A rod antenna has to stand beside the rear frame of a small robot, and crews want to shift or turn it by hand, without tools.

- The frame's upright is a plain aluminium rod, 12 mm in diameter and vertical.
- The antenna's axis is parallel to it, 33 mm outboard.
- The antenna weighs 110 g and rises 404 mm above its seat. Its foot is an M10 x 1.5 thread, 16 mm long, with the cable leaving at the lower end, which must stay open.
- A lobed hand knob with an M5 x 12 screw is to be used for clamping. It should be on the side away from the antenna.
- The antenna gets knocked in doorways, so its seat must be firm.

Rain and washing; 60 a year.

One small block joins both axes. It is milled from 6061-T6, 12 mm thick, with a 12.1 mm bore that slides on the upright and an M10 thread 33 mm away.

The thickness gives the antenna eight turns of thread, while its 16 mm foot still comes out 4 mm below, clear for the cable.

The knob's M5 thread enters the end face opposite the antenna at half the block's height and presses straight on the rod. There are 8 mm of metal there, so the 12 mm screw reaches the rod with thread to spare. Loosened, the bracket slides and swings freely.

Seen from above, the block tapers from 26 mm at the knob's end to 20 mm at the antenna's end, and its corners are rounded. Both main holes are made in one set-up, which keeps the antenna parallel to the frame.

CAD program (CadQuery, mm):

```python
"""Antenna bracket."""

import cadquery as cq

FRAME_X = 110
FRAME_D = 12
ANTENNA_X = -143

reach = ANTENNA_X + FRAME_X
bracket = (
    cq.Workplane("XY")
    .polyline([(reach - 10, -10), (14, -13), (14, 13), (reach - 10, 10)])
    .close()
    .extrude(-12)
    .edges("|Z and <X")
    .fillet(9)
    .edges("|Z and >X")
    .fillet(4)
)
bracket = (
    bracket.faces(">Z")
    .workplane(origin=(0, 0, 0))
    .cskHole(FRAME_D + 0.1, FRAME_D + 1.1, 90)
)
bracket = bracket.faces(">Z").workplane(origin=(reach, 0, 0)).hole(10)
bracket = bracket.faces(">X").workplane(origin=(14, 0, -6)).hole(5, 10)

result = bracket
```
